A small gearmotor sets a mower's cutting height through one pair of spur gears. Design the driving gear.

- Motor shaft: 4 mm with a flat 1.5 mm from its axis. A push-on ring, 11.5 mm across, holds the gear from above.
- Driven gear: acetal, 36 teeth of module 1, 20° pressure angle, each tooth thinned by 0.075 mm for backlash, 6 mm wide, on an axis 27 mm away. It must turn at half the motor's speed.
- The lead screw behind it needs about 0.17 N·m at the lift's peak load, so this gear passes 0.085 N·m at up to 240 rpm.
- It runs for seconds at a time, in a dry, sealed room, with no service.
- 30,000 a year.

Half speed on a 27 mm centre distance leaves one answer: 18 teeth of module 1. At 20° that is just enough to avoid undercut teeth.

The load is small. 0.085 N·m at a 9 mm pitch radius is 9.4 N on a tooth, and over 6 mm of width the root sees about 5 MPa. Plastic carries that easily, and a moulded gear needs no cutting. I choose PA6 because it wears better against acetal than acetal does against itself.

The bore is D-shaped and 3.92 mm across, a light press on the 4 mm shaft; the flat carries the torque. Teeth are thinned by 0.075 mm, which gives the pair 0.15 mm of backlash for moulding scatter.

A ring-shaped groove, 4 mm deep from one face, leaves hub and rim both about 2.2 mm thick. They shrink alike, and the teeth stay round.

The model, in FreeCAD:

```python
"""Lift pinion."""

import math
import FreeCAD as App
import Part
from FreeCAD import Vector


def polar(r, degrees):
    return Vector(r * math.cos(math.radians(degrees)), r * math.sin(math.radians(degrees)), 0)


def turned(profile):
    """A profile (radius, height) revolved about the Z axis."""
    points = [Vector(r, 0, h) for r, h in profile]
    face = Part.Face(Part.makePolygon(points + points[:1]))
    return face.revolve(Vector(0, 0, 0), Vector(0, 0, 1), 360)


MODULE = 1
PINION_TEETH = 18
GEAR_W = 6


def gear_outline(teeth, backlash=0.15):
    """Involute teeth of 20 degrees, the first one along +x."""
    pitch = MODULE * teeth / 2
    base, root, tip = pitch * math.cos(math.radians(20)), pitch - 1.25 * MODULE, pitch + MODULE

    def involute(r):
        a = math.acos(min(base / r, 1))
        return math.degrees(math.tan(a) - a)

    def half(r):
        return math.degrees((math.pi * MODULE - backlash) / 4 / pitch) + involute(pitch) - involute(r)

    flank, edges = [root, max(base, root + 0.2), pitch, tip], []
    for k in range(teeth):
        up, down = [[polar(r, k * 360 / teeth + s * half(r)) for r in flank] for s in (-1, 1)]
        following = polar(root, (k + 1) * 360 / teeth - half(root))
        edges += [
            Part.LineSegment(up[0], up[1]).toShape(),
            Part.Arc(up[1], up[2], up[3]).toShape(),
            Part.LineSegment(up[3], down[3]).toShape(),
            Part.Arc(down[3], down[2], down[1]).toShape(),
            Part.LineSegment(down[1], down[0]).toShape(),
            Part.LineSegment(down[0], following).toShape(),
        ]
    return Part.Face(Part.Wire(edges))


def d_shaft(d, flat, h0, h1):
    shaft = Part.makeCylinder(d / 2, h1 - h0, Vector(0, 0, h0))
    return shaft.cut(Part.makeBox(d - flat, 2 * d, h1 - h0 + 2, Vector(flat, -d, h0 - 1)))


pinion = gear_outline(PINION_TEETH).extrude(Vector(0, 0, GEAR_W))
pinion = pinion.cut(turned([(4.2, 2), (5.6, 2), (5.7, GEAR_W + 1), (4.1, GEAR_W + 1)]))
pinion = pinion.cut(d_shaft(3.92, 1.5, -1, GEAR_W + 1))

result = pinion
Part.show(result)
```
